This is the rear half of a serving robot's ball-shaped head, 268 mm in diameter; it comes off to reach the electronics behind the face. From the ball's centre, the front half meets it in the upright plane through the centre. Ear discs of 66 mm diameter close the sides at x ±130, on necks 36 mm deep and 28 high. Below, the head meets a neck collar at 125 mm, whose 78 mm spigot reaches up inside. A bracket inside offers four M4 nuts, 22 mm apart sideways and 16 in height, on an upright face 127 mm behind the centre. Nothing but its own weight loads it. Make 60 a year.

A half ball is widest at its open edge, so it draws straight off a forming tool. I vacuum form it in ABS, to a wall 3 mm thick, which needs only a cheap male tool and trimming. The half ball has twice the area of its opening, so 3 mm sheet would thin to about 1.5 mm. The sheet therefore starts at 6 mm, and is blown into a bubble before the tool rises, so that it thins evenly.

The back is flattened at 130 mm, which makes a flat about 65 mm across. Its inner side lies at 127 mm, right against the bracket, so four M4 screws through 4.5 mm holes pull flat on flat and don't distort the ball.

The sides are trimmed at 129.8 mm, which leaves a flat rim as large as the ear discs. A notch reaching 22 mm back from the seam lets the shell slide past the ears' necks, so the ears stay in place when the head is opened. The bottom is cut at 124.8 mm, just clear of the collar, and its opening of nearly 80 mm passes round the spigot.

The model, in CadQuery:

```python
"""Head back."""

import cadquery as cq

WALL = 3
BOND = 0.2
CLEAR = {3: 3.4, 4: 4.5, 5: 5.5, 6: 6.6, 8: 9, 10: 11}  # ISO 273 clearance holes
HEAD_R = 134
CHIN = 125
EAR_X = 130
EAR_NOTCH = (44, 44)
NAPE = 130
NAPE_PITCH = (22, 16)
FAR = 2000


def dome(r):
    """The back half of a ball."""
    return cq.Workplane(cq.Plane((0, 0, 0), (0, 0, -1), (0, 1, 0))).sphere(r, angle1=0)


bounds = (
    cq.Workplane("XY", origin=(0, BOND / 2, BOND - CHIN))
    .box(2 * (EAR_X - BOND), NAPE - BOND / 2, FAR, centered=(True, False, False))
)
cavity = dome(HEAD_R - WALL).intersect(cq.Workplane("XY").box(FAR, 2 * (NAPE - WALL), FAR))
nape_holes = (
    cq.Workplane("XZ", origin=(0, NAPE + WALL, 0))
    .rarray(*NAPE_PITCH, 2, 2)
    .circle(CLEAR[4] / 2)
    .extrude(3 * WALL)
)

result = (
    dome(HEAD_R)
    .intersect(bounds)
    .cut(cavity)
    .cut(cq.Workplane("XY").box(FAR, *EAR_NOTCH))
    .cut(nape_holes)
)
```
